Smooth cover for a robot's shoulder and upper arm, left and right, 120 a year. It carries no arm load, only knocks and hands.

- Datum: the shoulder axis and the inner face of the arm's metal plate; "out" is away from the body.
- Plate: 8 mm thick, 34 mm wide, with a 50 mm round top. Two M4 threads lie 78 and 100 mm below the axis.
- A 48 mm shaft flange meets the plate from the body's side and turns with it.
- The body's skin ends 18 mm inside the datum face. The cover turns past it.
- Elbow: an 87 mm ball, centred 186 mm below the axis and 26 mm out. A 74 mm round neck rises from it into the cover, to 73 mm above its centre.
- Nothing may reach more than 120 mm out.

A domed shoulder running into a tube is a closed, undercut shape, and 120 a year don't pay for a split tool. I print it in one piece in PA12 with 2.5 mm walls, then paint it.

The tube is 92 mm across, so it hides the plate and the 74 mm neck, which enters through a 76 mm hole. Its lower rim is rounded to 4 mm, which leaves 1.9 mm of wall at that corner. On the body's side, a 52 mm hole clears the flange by 2 mm all round, and the cap stops 2 mm short of the body's skin.

An inner pad rests on the plate. Two M4 screws go through it from the body's side, where their 8.2 mm access holes stay out of sight.

Front and back are alike, so the same piece, turned half round, fits the other arm.

The part in CadQuery (millimetres):

```python
"""Upper arm. Shoulder cap and arm in one; it is the same on both sides.

Drawn as the left arm, in its place on the robot: +x is out, and z is up. The shoulder axis runs along x
at y = 0, z = 1180 (SHOULDER_Z); the inner face of the metal plate is x = 204 (BAR_X)."""

import math
import cadquery as cq

CAP = ((188, 63, 64, 0, 1178), (205, 60, 60, 0, 1181), (225, 58, 58, 0, 1184), (245, 55, 55, 0, 1184), (261, 47, 47, 0, 1184),
       (274, 36, 36, 0, 1183), (284, 20, 20, 0, 1182), (288, 4, 4, 0, 1181))
ARM_WALL = 2.5
SHOULDER_Z = 1180
ARM_FLANGE_D = 48
ARM_D, ARM_END, ARM_LEAN, RIM_R = 92, (233, 0, 1017), 2, 4
ELBOW_X = 230
SPIGOT_D = 74
YOKE_X = 18
BAR_T = 8
ARM_SCREW_Z = (1080, 1102)
BAR_X = ELBOW_X - YOKE_X - BAR_T
CLEAR = {3: 3.4, 3.5: 4, 4: 4.5, 5: 5.5, 6: 6.6, 8: 9}


def course(rows):
    """The rows, the steps between them, and the bends of the fair curve through them."""
    steps, bends = [math.dist(p, q) for p, q in zip(rows, rows[1:])], [[0] * 5 for _ in rows]
    for k in list(range(1, len(rows) - 1)) * 20:
        h, g = steps[k - 1], steps[k]
        bends[k] = [(6 * ((r - q) / g - (q - p) / h) - h * m - g * n) / (2 * (h + g))
                    for p, q, r, m, n in zip(*rows[k - 1:k + 2], bends[k - 1], bends[k + 1])]
    return rows, steps, bends


def row_at(curve, u):
    rows, steps, bends = curve
    k = min(max(int(u), 0), len(steps) - 1)
    t, h = u - k, steps[k]
    return [p + (q - p) * t - h * h * t * (1 - t) * ((2 - t) * m + (1 + t) * n) / 6
            for p, q, m, n in zip(rows[k], rows[k + 1], bends[k], bends[k + 1])]


def spot(curve, u, turn):
    """A point of a skin and its outward normal; turn is the bearing from +x."""
    def point(u, turn):
        z, a, b, x, y = row_at(curve, u)
        return cq.Vector(x + a * math.cos(math.radians(turn)), y + b * math.sin(math.radians(turn)), z)
    here = point(u, turn)
    return here, (point(u, turn + 0.01) - here).cross(point(u + 0.001, turn) - here).normalized()


def rings(rows, inset, turns):
    """Sections of a skin, moved in by inset; the two end ones stay flat."""
    curve = course(rows)
    out = [[at - normal * inset for at, normal in (spot(curve, k / 2, turn) for turn in turns)] for k in range(2 * len(rows) - 1)]
    for k in (0, -1):
        z = sum(p.z for p in out[k]) / len(turns)
        out[k] = [cq.Vector(p.x, p.y, z) for p in out[k]]
    return out


def skin(rows, inset=0.0, count=24, first=90):
    """The solid inside a closed skin, with its sections stacked along x. Its face meets itself at the bearing first."""
    wires = []
    for ring in rings(rows, inset, [first + 360 * k / count for k in range(count)]):
        way = (ring[1] - ring[-1]) * (2 / 3) - (ring[2] - ring[-2]) * (1 / 12)
        edge = cq.Edge.makeSpline(ring + ring[:1], tangents=[way, way], parameters=list(range(count + 1)), scale=False)
        wires.append(cq.Wire.assembleEdges([edge]))
    solid = cq.Solid.makeLoft(wires).moved(cq.Location(cq.Plane.named("YZ")))
    return cq.Workplane(obj=solid)


lean = math.radians(ARM_LEAN)
end = cq.Plane(origin=ARM_END, xDir=(0, 1, 0), normal=(math.sin(lean), 0, math.cos(lean)))
length = SHOULDER_Z - ARM_END[2]

room = (
    skin(CAP, ARM_WALL, first=45)
    .intersect(cq.Workplane("YZ", origin=(CAP[0][0] + ARM_WALL, 0, SHOULDER_Z)).rect(200, 200).extrude(200))
    .union(cq.Workplane(end).workplane(offset=ARM_WALL).circle(ARM_D / 2 - ARM_WALL).extrude(length - 2 * ARM_WALL))
)

# pad on the metal plate
pad = (
    cq.Workplane("YZ", origin=(BAR_X - 13, 0, sum(ARM_SCREW_Z) / 2))
    .rect(14, ARM_SCREW_Z[1] - ARM_SCREW_Z[0] + 14)
    .extrude(13)
)

flange_bore = cq.Workplane("YZ", origin=(CAP[0][0], 0, SHOULDER_Z)).circle((ARM_FLANGE_D + 4) / 2).extrude(2 * ARM_WALL)
spigot_bore = cq.Workplane("XY", origin=(ELBOW_X, 0, ARM_END[2] - 5)).circle((SPIGOT_D + 2) / 2).extrude(10)

ARM_SCREWS = [(0, z) for z in ARM_SCREW_Z]
screw_holes = cq.Workplane("YZ", origin=(BAR_X - 8, 0, 0)).pushPoints(ARM_SCREWS).circle(CLEAR[4] / 2).extrude(8)
head_holes = cq.Workplane("YZ", origin=(BAR_X - 20, 0, 0)).pushPoints(ARM_SCREWS).circle(8.2 / 2).extrude(12)

arm = (
    cq.Workplane(end)
    .circle(ARM_D / 2)
    .extrude(length)
    .faces("<Z")
    .edges()
    .fillet(RIM_R)
    .union(skin(CAP, 0, first=45))
    .cut(room)
    .union(pad)
    .cut(flange_bore)
    .cut(spigot_bore)
    .cut(screw_holes)
    .cut(head_holes)
)

result = arm
```
